- Front frame of an outdoor wiring box, on which the door's gasket seals.
- Datum: the box's centre. The walls are 2 mm steel, 262 x 324 mm outside.
- Gasket: soft foam 6 mm wide, its middle line on the 262 x 324 mm outline, pressing with about 100 N in all.
- The door's skirts pass round the frame; they leave 302 x 358 mm inside.
- A rail 230 mm long and a board of 208 x 118 mm go in through the opening after painting.
- The lock's steel catch is welded behind the left side, the hinge ears behind the right.
- One per box, 300 a year.

The foam sits right over the walls, so the frame needs land on both sides of them. I let it reach 12 mm inward and 15 mm outward. That leaves an opening of 238 x 300 mm, which passes the rail with 4 mm at each end, and an outline of 292 x 354 mm, which clears the skirts by 5 mm at the sides and 2 mm at top and bottom.

One laser-cut piece of DC01 gives the gasket a face without joints. It is 3 mm thick, more than the walls, to stay flatter when it is welded to them from behind, and the soft foam takes up what warp is left. The inside corners have a 5 mm radius. It is painted together with the box.

CAD program (OpenSCAD, mm):

```openscad
// Box rim.

$fn = 96;

BOX_W = 262;
BOX_H = 324;
RIM_OUT = 15;
RIM_IN = 12;
RIM_T = 3;
length = BOX_W + 2 * RIM_OUT;
width = BOX_H + 2 * RIM_OUT;
t = RIM_T;
corner = 3;
window = [BOX_W - 2 * RIM_IN, BOX_H - 2 * RIM_IN, 5];

module rounded_rect(x, y, r) {
    offset(r = r)
        square([x - 2 * r, y - 2 * r], center = true);
}

module outline() {
    rounded_rect(length, width, corner);
}

module opening() {
    rounded_rect(window[0], window[1], window[2]);
}

linear_extrude(height = t)
    difference() {
        outline();
        opening();
    }
```
